Central section of a servo's case, between seams at z 6 and z 27 (40.5 x 20 mm there). Datum: case centre, z from the servo's bottom. It holds, at y 0:
- x 9.5: motor 16 across, face at z 21, nose 5 x 1, M1.6 screws at y ±5.5; pinion 3.54 across, to z 26.7
- x -9.5: potentiometer, face at z 21, bush 4 x 2, shaft 2.5, lugs at z 17 with 1.7 screws 7 mm either side; above it a 6 mm bore bearing, z 26.7 to 29.7, loaded with 150 N
- x 1.25: 4 mm bush from z 21.9; wheel 14.2 across, z 24.8 to 26
- x 10.25: 2 mm pin from z 28, inside a bell gear of 7.2 bore, web at z 30.6

Also a board at z 7 to 8, notched at x -13 and -0.5, y ±8.3; 2 mm screws on 35.6 x 15.2; a 6 x 3.2 grommet in the lower seam, -x end; top cover rebates 38.4 x 17.9. Axes true to 0.03 mm. 50,000 a year.

Motor and potentiometer enter from below and gears from above, so I put a 1.5 mm deck at z 21 and leave both ends open. It is moulded in PA6-GF30, with 0.6 degrees of draft and walls from 1.2 mm at the lower seam.

Moulding won't hold 0.03 mm, so the bearing post, bush pocket, pin hole, motor pilot and the four register lips get stock and are milled. The post is 6.02 mm for a light press. Its boss has braces up to z 25.3; above them 150 N x 2.9 mm on 28 mm³ gives 16 MPa.

The short pin stands almost over the motor pinion, so a 6.6 mm shroud covers the pinion and carries the pin. I scallop it 0.25 mm clear of the wheel, which can then drop past and reach the pinion through the opening. A curved partition, 9 mm deep, steadies the motor. Ledges with pegs locate the board.

CAD program (build123d, mm):

```python
"""Middle case. With stock on its seats and its register, it is the moulding."""

from math import radians, tan
from build123d import *

CASE_L, CASE_W, CASE_R = 40.5, 20, 1.5
LOW_SEAM = 6
TOP_SEAM = 27
SEAM_BREAK = 0.2
DRAFT = 0.6
WALL = 1.2
LIP_T = 0.9
LIP_H = 1.2
LEAD_IN, BORE_LEAD_IN, INSIDE_R = 0.3, 0.2, 0.4
TAPER = 2 * (TOP_SEAM - LOW_SEAM) * tan(radians(DRAFT))
BASE_L, BASE_W = CASE_L - TAPER, CASE_W - TAPER
SCREW_PATTERN = (35.6, 15.2, 2, 2)
SCREW_BOSS_D = 4.2
SCREW_HOLE_D = 2.2
RIB_T = 1
REGISTER_L = 38.4
REGISTER_W = 17.9
REGISTER_PLAY = 0.03
TOP_LIP_SIDE, TOP_LIP_END = 27.6, 7.2
POCKET_H, POCKET_END, POCKET_PLAY, POCKET_RIB = 9, 7.5, 0.1, (3.4, 1.2)
BRACE_H, POT_WEB = 2.8, (2, 2.6)
MOTOR_PINION, WHEEL_1 = (0.3, 9, 0.4), (0.3, 46, -0.4)
PINION_1, WHEEL_2 = (0.3, 11, 0.4), (0.3, 49, -0.4)
PINION_3, OUTPUT_WHEEL = (0.5, 10, 0.4), (0.5, 33, -0.4)


def centres(pinion, wheel):
    return pinion[0] * (pinion[1] + wheel[1]) / 2


def tip_r(gear):
    return gear[0] * (gear[1] / 2 + 1 + gear[2])


OUTPUT_X = -9.5
CENTRE_X = OUTPUT_X + centres(PINION_3, OUTPUT_WHEEL)
BELL_X = CENTRE_X + centres(PINION_1, WHEEL_2)
MOTOR_X = CENTRE_X + centres(MOTOR_PINION, WHEEL_1)
DECK, DECK_T = 21, 1.5
DECK_TOP = DECK + DECK_T
BUSH_D = 4
BUSH_BORE = 2.01
BUSH_SUNK = 2.5
LOW_BUSH_Z = DECK + 0.9
SHROUD_D, SHROUD_SEAT_D, SHROUD_TOP, SHROUD_ROOM_TOP = 6.6, 3, 30.5, 27.2
BELL_PIN_Z = 28
WHEEL_ROOM = 0.25
BEARING_BORE = 6
BEARING_W = 3
BEARING_POST_D = BEARING_BORE + 0.02
INNER_SHOULDER_D = 6.6
RELIEF = 0.2
OUTPUT_Z = 26.7
TIP_ROOM = 0.6
MOTOR_D = 16
MOTOR_NOSE_D = 5
MOTOR_NOSE_H = 1
MOTOR_PILOT_D, MOTOR_PILOT_DEPTH, PINION_ROOM_D = MOTOR_NOSE_D + 0.01, MOTOR_NOSE_H + RELIEF, 4.6
MOTOR_SPOT_D = 3.6
MOTOR_SPOT_DEPTH = 0.3
MOTOR_SCREW_Y = 5.5
MOTOR_SCREW_HOLE_D = 1.8
POT_BUSH_D = 4
POT_BUSH_H = 2
POT_SHAFT_HOLE_D = 2.8
POT_SCREW_X = 7
POT_BOSS_D = 3.6
POT_BOSS_H = 4
POT_PILOT_D = 1.35
BOARD_Z, BOARD_T, BOARD_W = 7, 1, 16.6
LEDGES = [(x, side * BOARD_W / 2) for x in (-13, -0.5) for side in (-1, 1)]
LEDGE_R = 1.3
PEG_R = 0.6
NECK_W = 6
NOTCH_H = 2.8
FLANGE_R = 0.5
CENTRED_UP = (Align.CENTER, Align.CENTER, Align.MIN)


def above(z):
    return Plane.XY.offset(z)


def below(z):
    return Plane((0, 0, z), x_dir=(1, 0, 0), z_dir=(0, 0, -1))


def mouth(d):
    """The cone of a 90 degree lead-in that opens upward, d across at z = 0."""
    return Solid.make_cone(0, d / 2, d / 2, above(-d / 2))


def room(plane, length, width):
    """The inside of a case section, round its four screw bosses."""
    with BuildSketch(plane) as outline:
        Rectangle(length, width)
        with GridLocations(*SCREW_PATTERN):
            Circle(SCREW_BOSS_D / 2, mode=Mode.SUBTRACT)
        fillet(outline.vertices(), INSIDE_R)
    return outline.sketch


def screw_holes(plane):
    """The mouths of the middle case's four screw holes, which narrow toward half height."""
    with BuildSketch(plane) as mouths:
        with GridLocations(*SCREW_PATTERN):
            Circle(SCREW_HOLE_D / 2 + 0.1)
    return mouths.sketch


def grommet_notch():
    """The window for the grommet's neck, half in the bottom cover and half in the middle case; closing them squeezes the neck onto the lead."""
    with BuildSketch(Plane.YZ.offset(-BASE_L / 2 + WALL + LIP_T)) as outline:
        with Locations((0, LOW_SEAM)):
            RectangleRounded(NECK_W, NOTCH_H, FLANGE_R)
    return outline.sketch


def outer_edges(builder, length, width):
    """The outer edges of the lips that stand highest on a case section."""
    return [e for e in builder.edges().group_by(Axis.Z)[-1] if abs(e.center().X) > length / 2 - 0.1 or abs(e.center().Y) > width / 2 - 0.1]


def board_peg():
    with BuildPart() as peg:
        Cylinder(PEG_R, BOARD_T, align=CENTRED_UP)
        chamfer(peg.edges().group_by(Axis.Z)[0], LEAD_IN)
    return peg.part


def pinion_shroud(stock):
    """The tower over the motor pinion that carries the bell gear's pin; it is scalloped so that the first wheel drops past it"""
    with BuildPart() as shroud:
        with BuildSketch(above(DECK_TOP)):
            with Locations((BELL_X, 0)):
                Circle(SHROUD_D / 2)
            with Locations((CENTRE_X, 0)):
                Circle(tip_r(WHEEL_1) + WHEEL_ROOM, mode=Mode.SUBTRACT)
        extrude(amount=SHROUD_TOP - RELIEF - DECK_TOP, taper=DRAFT)
        with BuildSketch(above(SHROUD_TOP - RELIEF)):
            with Locations((BELL_X, 0)):
                Circle(SHROUD_SEAT_D / 2)
        extrude(amount=RELIEF)
        with Locations((BELL_X, 0, SHROUD_TOP)):
            CounterSinkHole(BUSH_BORE / 2 - stock, BUSH_BORE / 2 + BORE_LEAD_IN, SHROUD_TOP - BELL_PIN_Z, 90)
    return shroud.part


def pinion_room(stock):
    """The pilot for the motor's nose and the room for its pinion"""
    with BuildPart() as hollow:
        with BuildSketch(above(DECK)):
            with Locations((MOTOR_X, 0)):
                Circle(MOTOR_PILOT_D / 2 - stock)
        extrude(amount=MOTOR_PILOT_DEPTH)
        with Locations(below(DECK)), Locations((MOTOR_X, 0)):
            add(mouth(MOTOR_PILOT_D + 2 * LEAD_IN))
        with BuildSketch(above(DECK + MOTOR_PILOT_DEPTH)):
            with Locations((MOTOR_X, 0)):
                Circle(PINION_ROOM_D / 2)
        extrude(amount=SHROUD_ROOM_TOP - DECK - MOTOR_PILOT_DEPTH, taper=3.5)
    return hollow.part


stock = 0

lip_l, lip_w = REGISTER_L - REGISTER_PLAY, REGISTER_W - REGISTER_PLAY
with BuildPart() as case:
    with BuildSketch(below(TOP_SEAM)):
        RectangleRounded(CASE_L, CASE_W, CASE_R)
    extrude(amount=TOP_SEAM - LOW_SEAM, taper=DRAFT)
    rims = case.edges().group_by(Axis.Z)
    chamfer(rims[0] + rims[-1], SEAM_BREAK)
    # Rooms below and above the deck
    extrude(room(above(LOW_SEAM), BASE_L - 2 * WALL, BASE_W - 2 * WALL), amount=DECK - LOW_SEAM, taper=DRAFT, mode=Mode.SUBTRACT)
    extrude(room(below(TOP_SEAM), lip_l - 2 * LIP_T, lip_w - 2 * LIP_T), amount=TOP_SEAM - DECK_TOP, taper=DRAFT, mode=Mode.SUBTRACT)
    # Four lips, the register that brings the top cover's seats in line with the deck's
    with BuildSketch(above(TOP_SEAM)):
        with GridLocations(0, lip_w - LIP_T + stock, 1, 2):
            Rectangle(TOP_LIP_SIDE, LIP_T + stock)
        with GridLocations(lip_l - LIP_T + stock, 0, 2, 1):
            Rectangle(LIP_T + stock, TOP_LIP_END)
    extrude(amount=LIP_H)
    chamfer(outer_edges(case, lip_l, lip_w), LEAD_IN + stock)
    # Motor pocket
    with BuildSketch(below(DECK)):
        with Locations((MOTOR_X, 0)):
            Circle(MOTOR_D / 2 + POCKET_PLAY + RIB_T)
        Rectangle(2 * POCKET_END, CASE_W, mode=Mode.INTERSECT)
        with Locations((MOTOR_X + MOTOR_D / 2, 0)):
            Rectangle(*POCKET_RIB)
        with Locations((MOTOR_X, 0)):
            Circle(MOTOR_D / 2 + POCKET_PLAY, mode=Mode.SUBTRACT)
    extrude(amount=POCKET_H, taper=DRAFT)
    # Ledges for the board, with pegs that enter the notches in its edges
    with BuildSketch(below(DECK)):
        with Locations(LEDGES):
            Circle(LEDGE_R)
    extrude(amount=DECK - BOARD_Z - BOARD_T, taper=DRAFT)
    with Locations(above(BOARD_Z)), Locations(LEDGES):
        add(board_peg())
    # Screw bosses for the potentiometer
    with BuildSketch(below(DECK)):
        with Locations((OUTPUT_X, 0)), GridLocations(2 * POT_SCREW_X, 0, 2, 1):
            Circle(POT_BOSS_D / 2)
        with Locations((OUTPUT_X - POT_SCREW_X - POT_BOSS_D / 2, 0)):
            Rectangle(*POT_WEB)
    extrude(amount=POT_BOSS_H, taper=DRAFT)
    with Locations(below(DECK - POT_BOSS_H)), Locations((OUTPUT_X, 0)), GridLocations(2 * POT_SCREW_X, 0, 2, 1):
        Hole(POT_PILOT_D / 2, POT_BOSS_H + TIP_ROOM)
    # Output boss with its braces and the seat of the lower bearing
    with BuildSketch(above(DECK_TOP)):
        with Locations((OUTPUT_X, 0)):
            Circle(INNER_SHOULDER_D / 2 + 0.05)
    extrude(amount=OUTPUT_Z + stock - DECK_TOP, taper=DRAFT)
    with BuildSketch(above(DECK_TOP)):
        with Locations((OUTPUT_X, 0)):
            Rectangle(RIB_T, lip_w - LIP_T)
            Rectangle(lip_l / 2 + OUTPUT_X, RIB_T, align=(Align.MAX, Align.CENTER))
    extrude(amount=BRACE_H)
    with BuildSketch(above(OUTPUT_Z)):
        with Locations((OUTPUT_X, 0)):
            Circle(BEARING_POST_D / 2 + stock)
    extrude(amount=BEARING_W)
    chamfer(case.edges().group_by(Axis.Z)[-1], LEAD_IN + stock)
    with Locations(below(DECK)), Locations((OUTPUT_X, 0)):
        CounterBoreHole(POT_SHAFT_HOLE_D / 2, POT_BUSH_D / 2 + 0.03, POT_BUSH_H + RELIEF, 10)
    # Boss for the centre bush
    with BuildSketch(above(DECK_TOP)):
        with Locations((CENTRE_X, 0)):
            Circle(BUSH_D / 2 + WALL)
    extrude(amount=LOW_BUSH_Z + BUSH_SUNK - DECK_TOP)
    with Locations((CENTRE_X, 0, LOW_BUSH_Z + BUSH_SUNK)):
        Hole(BUSH_D / 2 - stock, BUSH_SUNK)
    add(pinion_shroud(stock))
    add(pinion_room(stock), mode=Mode.SUBTRACT)
    with Locations((MOTOR_X, 0, DECK_TOP)), GridLocations(0, 2 * MOTOR_SCREW_Y, 1, 2):
        CounterBoreHole(MOTOR_SCREW_HOLE_D / 2, MOTOR_SPOT_D / 2, MOTOR_SPOT_DEPTH, DECK_T)
    for seam in (below(TOP_SEAM), above(LOW_SEAM)):
        extrude(screw_holes(seam), amount=(TOP_SEAM - LOW_SEAM) / 2, taper=DRAFT, mode=Mode.SUBTRACT)
    extrude(grommet_notch(), amount=-2 * WALL, mode=Mode.SUBTRACT)

result = case.part
```
